Design the cross member near the head end of a robot's arm. The arm's two plates are 7 mm thick and their inner faces are 100 mm apart. On the far plate's inner face lies a lever, 8.7 mm thick, which takes a lift cylinder's push. The cross member has to clamp this lever to the plate and keep both plates parallel.

On the near side an M8 × 16 screw comes through the plate. On the far side a shoulder screw comes through plate and lever. Its shoulder is 10 mm in diameter and 16 mm long, with 13 mm of M8 thread beyond. The lever is located by that shoulder, not by your part.

Tightening puts about 10 kN on the joint, and cutting adds 200 N along the member. The top of a cable runs 11 mm below its axis. Weight here counts against the robot's balance. It works in sewage; 60 a year.

Weight this far out upsets the robot, so the bar is aluminium 6061-T6, anodised against the water. It is a plain turned part with a thread in each end.

Its length is what the lever leaves: 100 − 8.7 = 91.3 mm. The far end presses directly on the lever.

The shoulder screw needs one detail. Plate and lever are 15.7 mm thick together, so its 16 mm shoulder stands 0.3 mm proud. I bore the far end 10.5 mm wide and 1 mm deep to let it in. Without that the shoulder would meet the bar before the lever is tight. Below the recess the M8 thread runs 14 mm deep for the screw's 13.

The diameter is 16 mm. Around the recess this leaves a ring of about 100 mm², which carries the 10 kN at 100 MPa. A 12 mm bar would leave 16 mm² and be crushed. The near end has 11 mm of M8 for the 9 mm that the other screw reaches in. The cable passes 3 mm below the bar.

The model, in CadQuery:

```python
"""Front bar. Its far end clamps the lift lever to the plate."""

import cadquery as cq

PITCH = {2: 0.4, 3: 0.5, 4: 0.7, 5: 0.8, 6: 1, 8: 1.25, 10: 1.5, 14: 2}
LEAD = 0.5  # lead-in chamfer
PLATE_Y = 50
WASHER_T = 2
END_PLAY = 0.6  # side play in the joints at the arm's two ends
BAR_D = 16
LEVER_Y = 39
LIFT_SPACER, FIT_SCREW_D = WASHER_T + END_PLAY / 2, 10
LIFT_LEVER_T = PLATE_Y - LEVER_Y - LIFT_SPACER


def tapped(wp, d, depth):
    """A blind thread, with three pitches of core hole below it."""
    pitch = PITCH[d]
    core = round(d - pitch + 0.001, 1)
    return wp.cboreHole(core, d, depth, depth + 3 * pitch)


end = PLATE_Y - LIFT_LEVER_T
bar = (
    cq.Workplane("XY", origin=(0, 0, -PLATE_Y))
    .circle(BAR_D / 2)
    .extrude(PLATE_Y + end)
    .faces("<Z").edges().chamfer(LEAD)
    .faces(">Z").edges().chamfer(0.3)
)
bar = tapped(bar.faces("<Z").workplane(), 8, 11)
bar = bar.faces(">Z").workplane().hole(FIT_SCREW_D + 0.5, 1)
bar = tapped(bar.faces(">Z").workplane(offset=-1), 8, 14)

result = bar
```
